This short shaft carries one corner wheel of a pipe crawler and takes its drive from a gear. Count outward from the inner face of the inner bearing.

- Bearings, 12 × 24 × 6: at 0 to 6 mm and 15.5 to 21.5 mm. Their inner rings turn with the shaft and mustn't creep.
- Gear, 12 mm bore, 8.5 mm long: from 7 mm to the outer bearing, driven by a round-ended 4 × 4 × 8 key centred at 11.2 mm.
- Two 12 mm lip seals: lips at 23.8 and 29.8 mm. Outside them is gritty sewage.
- Wheel hub: an 11 mm hole with two flats 8.5 mm apart, from 33.3 to 40.5 mm, closed by a wall with a 4.5 mm hole.

Peak torque is 5 N m, if this wheel alone has grip. Crews pull the wheel off on site. We need 800 a year.

Grit under a seal lip wears a soft shaft, and sewage rusts a plain one. So I turn this from tempered 420 stainless, harden it by induction under the seals and grind it.

A collar 1 mm wide and 15.5 mm across parts the inner bearing from the gear, and each presses against its own side. Small undercuts let the grinding wheel run out there. The bearing seats are 12 mm +0/+0.009, a press fit. The seal track is 11.96 mm, so the outer bearing slides over it without scoring it.

Beyond the track a cone drops to the 11 mm wheel seat, which leads the seals on without cutting their lips. Two flats carry the torque, and an M4 thread in the end takes one screw that holds the wheel.

At the key, 5 N m / 6 mm is 833 N on a side 4 mm long and 2.2 mm deep: about 95 MPa, far below the steel's yield.

The part in CadQuery (millimetres):

```python
"""Axle. z runs outward, and the inner face of the inner bearing lies at z = 23.5."""

import cadquery as cq

PITCH = {2: 0.4, 2.5: 0.45, 3: 0.5, 4: 0.7, 8: 1, 16: 1.5, 28: 1}
LEAD = 0.5  # lead-in chamfers
PLAY = 0.04  # comes off a spigot
UNDERCUT_W, UNDERCUT_DEPTH = 1, 0.2  # where a ground seat meets a shoulder
RELIEF_GAP = 0.3  # at a shoulder that must not bear
CASE_FLOOR = 29.5
GEAR_Y = 30.5
GEAR_HUB_END = 39
AXLE_D, COLLAR_D = 12, 15.5
AXLE_BEARING = (AXLE_D, 24, 6)  # 6901 C3: tight on the axle, sliding in H7 bores
INNER_BEARING_Y = CASE_FLOOR - AXLE_BEARING[2]
OUTER_BEARING_Y = GEAR_HUB_END
SEAL_Y = OUTER_BEARING_Y + AXLE_BEARING[2]
TRACK_D, TRACK_END = AXLE_D - PLAY, 55  # hardened and ground under the seals; the bearing passes over it freely
SEAT_D, SEAT_FLATS, SEAT_R = 11, 8.5, 2.2  # wheel seat, which the seals' lips don't touch on their way
SEAT_Y, AXLE_END, AXLE_TAP = 56.8, 64, 8
TAP_SIZE = 4
KEY_W = 4
KEY_L = 8
KEY_SUNK = 2.5
KEY_Y = 34.7
BOSS_END = 56.3


def axle_section():
    """A cone leads the seals from the wheel seat up onto their track."""
    r, track, wheel = AXLE_D / 2, TRACK_D / 2, SEAT_D / 2
    root = r - UNDERCUT_DEPTH
    return [
        (0, INNER_BEARING_Y),
        (r - LEAD, INNER_BEARING_Y),
        (r, INNER_BEARING_Y + LEAD),
        (r, CASE_FLOOR - UNDERCUT_W),
        (root, CASE_FLOOR - UNDERCUT_W),
        (root, CASE_FLOOR),
        (COLLAR_D / 2, CASE_FLOOR),
        (COLLAR_D / 2, GEAR_Y),
        (root, GEAR_Y),
        (root, GEAR_Y + UNDERCUT_W),
        (r, GEAR_Y + UNDERCUT_W),
        (r, SEAL_Y),
        (track, SEAL_Y + 0.2),
        (track, TRACK_END),
        (wheel, BOSS_END),
        (wheel, AXLE_END - LEAD),
        (wheel - LEAD, AXLE_END),
        (0, AXLE_END),
    ]


def wheel_seat(start, length, play=0):
    flats = cq.Workplane("XY", origin=(0, 0, start)).rect(2 * SEAT_D, SEAT_FLATS - play).extrude(length)
    return (
        cq.Workplane("XY", origin=(0, 0, start))
        .circle((SEAT_D - play) / 2)
        .extrude(length)
        .intersect(flats)
        .edges("|Z")
        .filter(lambda e: abs(e.Center().y) > 1)
        .fillet(SEAT_R)
    )


axle = cq.Workplane("XZ").polyline(axle_section()).close().revolve(360, (0, 0, 0), (0, 1, 0))

seat_start = SEAT_Y - RELIEF_GAP
seat_length = AXLE_END - seat_start
around_seat = (
    cq.Workplane("XY", origin=(0, 0, seat_start))
    .circle(AXLE_D)
    .extrude(seat_length)
    .cut(wheel_seat(seat_start, seat_length, PLAY))
)

key_slot = (
    cq.Workplane("XZ", origin=(0, AXLE_D, KEY_Y))
    .slot2D(KEY_L, KEY_W, 90)
    .extrude(AXLE_D / 2 + KEY_SUNK)
)

axle = axle.cut(around_seat).cut(key_slot)

# Blind thread, with the tap drill two pitches deeper.
pitch = PITCH[TAP_SIZE]
axle = (
    axle.faces(">Z").workplane().hole(TAP_SIZE - pitch, AXLE_TAP + 2 * pitch)
    .faces(">Z").workplane().hole(TAP_SIZE, AXLE_TAP)
)

result = axle
```
